In the rear of a motor, three loose power leads have to be kept away from a rotor that turns at 4500 rpm, and their plug has to be held where the stator can push into it. Distances run rearward from the rear face of the stator's circuit board, which has a 66 mm bore. The plug, 20 x 7 mm with one corner cut, snaps into a 1.5 mm panel whose front face is at 2.4 mm; its centre is at radius 42 mm, 30°, and its long side lies along the radius. Two posts with M3 threads end at 14.4 mm, at radius 42 mm, 150° and 330°. The rear bearing's hub, 53.6 mm across, begins at 5.4 mm. A 1.6 mm sensor lead passes at radius 31.4 mm, 15°. The housing leaves 105 mm across, and around 30° its wall stands back to 57 mm from the axis. It gets hot beside the winding. Make 20,000 a year.

I use one moulding in PPS-GF40, which insulates and stays stiff in the heat near the winding. A disc 102 mm across and 1.5 mm thick is the panel for the plug. The window has the plug's cut corner, with 0.15 mm of play, and lets the plug in one way only. It reaches 52.15 mm from the axis and the round disc ends at 51 mm, so in a plain disc the window would run out through the rim and keep less than 1 mm of the cut corner. A plug forced in the wrong way round would swap the outer two leads. The disc therefore has an ear round the window's outer end, 11 mm wide and out to 54 mm from the axis, which closes the window with a wall of 1.8 mm and stays 3 mm clear of the housing.

From the disc's bore a tube about 1.5 mm thick runs both ways. Forward it passes through the board's bore, and rearward it laps the bearing's hub by 3.8 mm with roughly 0.3 mm of clearance. The leads are then shut in behind the disc, with no gap toward the shaft that a loop could find.

The posts end 12 mm behind the disc's front face, so two cups reach back to them. Each has a 1.5 mm floor, and the screw's head sinks into it, away from the live board. A 5 mm hole lets the sensor lead through. The mould parts on the disc's front face.

CAD program (build123d, mm):

```python
"""Lead guard. A disc behind the connection board, on a tube that laps the bearing's hub; z = 0 is its front face."""

import math
from build123d import *

DRAFT = math.tan(math.radians(1))
CORE_DRAFT = math.tan(math.radians(2))
CLEAR = {2.5: 2.9, 3: 3.4, 4: 4.5, 5: 5.5}
FLANGE_L = 20
RING_L = 22
STACK_L = 50
SHIELD_L = 41
RING_AT = FLANGE_L
STACK_AT = RING_AT + RING_L
SHIELD_AT = STACK_AT + STACK_L
COVER_AT = SHIELD_AT + SHIELD_L
TEETH = 12
HALF_PITCH = 180 / TEETH
PHASE_R = 42
PHASE_ANGLE = 30
PHASE_PLUG = (20, 7, 11)
PHASE_PLAY = 0.15
GUARD_AT, GUARD_D, GUARD_T, GUARD_BORE, GUARD_TUBE = 108, 102, 1.5, 54.4, (-8, 6.8)
GUARD_SCREWS = (42, 150)
GUARD_CUP = 6.8
GUARD_HOLE = 5
GUARD_EAR = (11, 54, 2)  # round the window's outer end: width, reach from the axis, corner radius
REAR_WALL = 4
POST_H = 9
SENSOR_HOLE = (31.4, HALF_PITCH)
POST_AT = COVER_AT - REAR_WALL - POST_H


def outline(corners, plane=Plane.XY):
    """The face within corners (x, y) or (x, y, radius)."""
    points, ends = [Vector(*c[:2]) for c in corners], []
    for k, p in enumerate(points):
        r = corners[k][2] if len(corners[k]) > 2 else 0
        a, b = (points[k - 1] - p).normalized(), (points[(k + 1) % len(points)] - p).normalized()
        half = math.radians(a.get_angle(b)) / 2
        ends.append((p + a * (r / math.tan(half)), p + (a + b).normalized() * (r / math.sin(half) - r), p + b * (r / math.tan(half))) if r else (p,))
    edges = []
    for here, after in zip(ends, ends[1:] + ends[:1]):
        edges += [Edge.make_three_point_arc(*here)] if len(here) == 3 else []
        edges.append(Edge.make_line(here[-1], after[0]))
    return plane.from_local_coords(Face(Wire(edges)))


def inset(corners, by):
    """The corners of an anticlockwise outline, moved inward."""
    points, moved = [Vector(*c[:2]) for c in corners], []
    for k, p in enumerate(points):
        a, b = (p - points[k - 1]).normalized(), (points[(k + 1) % len(points)] - p).normalized()
        q = p + Vector(0, 0, 1).cross(a + b) * (by / (1 + a.dot(b)))
        r = corners[k][2] if len(corners[k]) > 2 else 0
        moved.append((q.X, q.Y, r and r - math.copysign(1, a.cross(b).Z) * by))
    return moved


def drafted(corners, wide_at, narrow_at, slope=DRAFT, plane=Plane.XY):
    """A prism that has these corners at one level and narrows toward another."""
    ends = outline(corners, plane.offset(wide_at)), outline(inset(corners, slope * abs(narrow_at - wide_at)), plane.offset(narrow_at))
    return Solid.make_loft([end.outer_wire() for end in ends], ruled=True)


def turned(profile):
    """The solid that a profile of (r, z) or (r, z, radius) sweeps about z."""
    return Solid.revolve(outline(profile, Plane.XZ), 360, Axis.Z)


def peg(d, wide_at, narrow_at, slope=CORE_DRAFT):
    """A drafted round boss or core pin."""
    return turned([(0, wide_at), (d / 2, wide_at), (d / 2 - slope * abs(narrow_at - wide_at), narrow_at), (0, narrow_at)])


def each(solid, r, angle, count=4):
    """Copies of a solid, evenly spaced on a circle."""
    return [solid.moved(Rot(0, 0, angle + 360 / count * k) * Pos(r, 0)) for k in range(count)]


def phase_window(play):
    """The plug's keyed section, and the guard's window round it."""
    x, y = PHASE_PLUG[0] / 2 + play, PHASE_PLUG[1] / 2 + play
    return [(x, -y, 0.5), (x, y - 2, 0.5), (x - 2, y, 0.5), (-x, y, 0.5), (-x, -y, 0.5)]


def guard_cores():
    """What the mould's front half forms behind the disc's face: the two cups for the screws."""
    seat = POST_AT - GUARD_AT
    return each(peg(GUARD_CUP, 0, seat - GUARD_T, DRAFT), *GUARD_SCREWS, 2)


(front, rear), seat, tube = GUARD_TUBE, POST_AT - GUARD_AT, GUARD_BORE + 2 * GUARD_T - 0.2
with BuildPart() as guard:
    add([peg(GUARD_D, 0, GUARD_T, DRAFT), peg(tube, 0, front, DRAFT), peg(tube + 0.2, 0, rear, DRAFT)])
    add(each(peg(GUARD_CUP + 2 * GUARD_T, 0, seat, DRAFT), *GUARD_SCREWS, 2))
    # the ear closes the plug's window, which reaches past the round disc's rim
    w, reach, r = GUARD_EAR
    ear = [(PHASE_R, -w / 2), (reach, -w / 2, r), (reach, w / 2, r), (PHASE_R, w / 2)]
    add(each(drafted(ear, 0, GUARD_T), 0, PHASE_ANGLE, 1))
    add([peg(GUARD_BORE, rear, front, DRAFT), *guard_cores()], mode=Mode.SUBTRACT)
    add(each(peg(CLEAR[3] + 0.05, seat, seat - GUARD_T, DRAFT), *GUARD_SCREWS, 2), mode=Mode.SUBTRACT)
    add(each(peg(GUARD_HOLE, GUARD_T, 0, DRAFT), *SENSOR_HOLE, 1), mode=Mode.SUBTRACT)
    add(each(drafted(phase_window(PHASE_PLAY), GUARD_T, 0), PHASE_R, PHASE_ANGLE, 1), mode=Mode.SUBTRACT)

result = guard.part
```
